An air compressor on its tank, 15 kg, rides on a hanging shelf at the side of a field robot. Two equal rails carry its feet. Measure from the middle of the rail's length.

1. Tank feet stand on top at −205 and +165 mm. An M8 × 12 cap screw, head 13 mm, comes up from below into each foot, which is threaded 11 mm deep.
2. Cross members, 25 mm square, meet the rail's side at ±267.5 mm, with their tops level with it.
3. On the inner rail, 25 mm square hangers stand on top at the same two places. From each hanger an 18 × 5 mm flat strut slopes down to the outer rail and lies against its end.
4. Take 220 N down at each foot, shock included.
5. It vibrates, outdoors. All neighbours are weldable steel.
6. 80 rails a year; the same piece must serve inside and outside.

With 25 mm square neighbours, a 25 × 25 × 2 mm tube gives flush welds on every side. It is S235, sawn to 560 mm, so its ends finish level with the outer sides of the cross members.

At each foot the top wall has a 9 mm hole and the bottom wall a 15 mm one. The screw's head passes the lower hole and clamps the upper wall only. Ten of the screw's 12 mm then reach into the foot.

These holes make the weakest section. The foot at +165 sees about 204 N × 102.5 mm = 21 N m. With some 610 mm³ of section modulus left, that is about 34 MPa, so a thicker wall would only add weight. Nothing in the rail is handed, so one piece serves both lines.

CAD program (OpenSCAD, mm):

```openscad
// Shelf rail. It lies along z with y up; the origin is in the middle of its length and section.

$fn = 96;

CLEAR = 9;    // clearance hole for M8
ACCESS = 15;  // hole that passes an M8 cap screw's head, so that it clamps one wall of a tube only
SHELF = [25, 25, 2];
SHELF_X = [-810, -275];
SHELF_L = SHELF_X[1] - SHELF_X[0];
TANK_FEET_X = [-205, 165];
eps = 0.1;

module rounded_rectangle(w, h, r) {
    offset(r) square([w - 2 * r, h - 2 * r], center = true);
}

module box_section(w, h, wall) {
    difference() {
        rounded_rectangle(w, h, 2 * wall);
        rounded_rectangle(w - 2 * wall, h - 2 * wall, wall);
    }
}

// Screw hole in the tube's upper wall, and access to it through the lower one.
module through_wall() {
    depth = SHELF[1] / 2 + eps;
    rotate([-90, 0, 0]) cylinder(d = CLEAR, h = depth);
    rotate([90, 0, 0]) cylinder(d = ACCESS, h = depth);
}

difference() {
    linear_extrude(SHELF_L + SHELF[0], center = true)
        box_section(SHELF[0], SHELF[1], SHELF[2]);
    for (x = TANK_FEET_X)
        translate([0, 0, x]) through_wall();
}
```
